Each suction cup of a gripper has a loose 5 mm steel ball above it, in a 6 mm pocket in the bar's underside. The ball must stay in its pocket while air passes it freely. One piece serves a row of eight cups; 720 are needed a year.

Along the row, from its middle:
- Pockets at ±22.25, ±66.75, ±111.25 and ±155.75 mm.
- M4 screws pass at ±44.5 and ±133.5 mm.
- Above: a double-sided tape with 9 mm windows round the pockets. The seat is a channel 20.6 mm wide and 330 mm long.
- Below: a metal strip with a 9.7 mm hole under each pocket. The O-ring round each hole, 11.5 mm inside, seals against this piece.
- Air: up to 24 L/min a pocket. The gap round the ball, 8.6 mm², must stay narrower than the way through this piece. Release air presses down with 50 kPa.
- The balls must never stick.

A ball that sticks leaves its cup open, so the film is plain polyester, bare on both faces; the separate tape does the bonding. At 329 x 20 mm it drops into the channel.

Under each ball are four 2 mm holes on a 4.6 mm circle. They add up to 12.6 mm², more than the 8.6 mm² round the ball, so the film does not throttle the flow. The ball rests on the web between them and cannot cover them all. All four lie inside the strip's 9.7 mm hole, which leaves a closed, smooth face for the O-ring.

The film spans that hole unsupported. At 0.5 mm thick, 50 kPa bends it with about 1.24 x 0.05 x (4.9/0.5)² = 6 MPa, before the small holes raise it. PET has ample reserve.

Four 4.5 mm holes let the strip's screws through. Laser cutting suits a flat outline with 36 holes and needs no die.

CAD program (build123d, mm):

```python
"""Valve film. Bare on both faces, it keeps the balls in their pockets; the air passes round each ball through four holes."""

from build123d import *

M4 = (4, 0.7, 3.3, 4.5)
CUP_PITCH, CUPS_IN_ROW = 44.5, 8
CUP_XS = [(k - (CUPS_IN_ROW - 1) / 2) * CUP_PITCH for k in range(CUPS_IN_ROW)]
STRIP_SCREW_XS = [k * CUP_PITCH for k in (-3, -1, 1, 3)]
STRIP_L = 329
STRIP_W = 20
FILM_T, FILM_HOLE, FILM_CIRCLE = 0.5, 2, 4.6

with BuildPart() as film:
    with BuildSketch():
        Rectangle(STRIP_L, STRIP_W)
        with Locations(*[(x, 0) for x in CUP_XS]):
            with PolarLocations(FILM_CIRCLE / 2, 4):
                Circle(FILM_HOLE / 2, mode=Mode.SUBTRACT)
        with Locations(*[(x, 0) for x in STRIP_SCREW_XS]):
            Circle(M4[3] / 2, mode=Mode.SUBTRACT)
    extrude(amount=FILM_T)

result = film.part
```
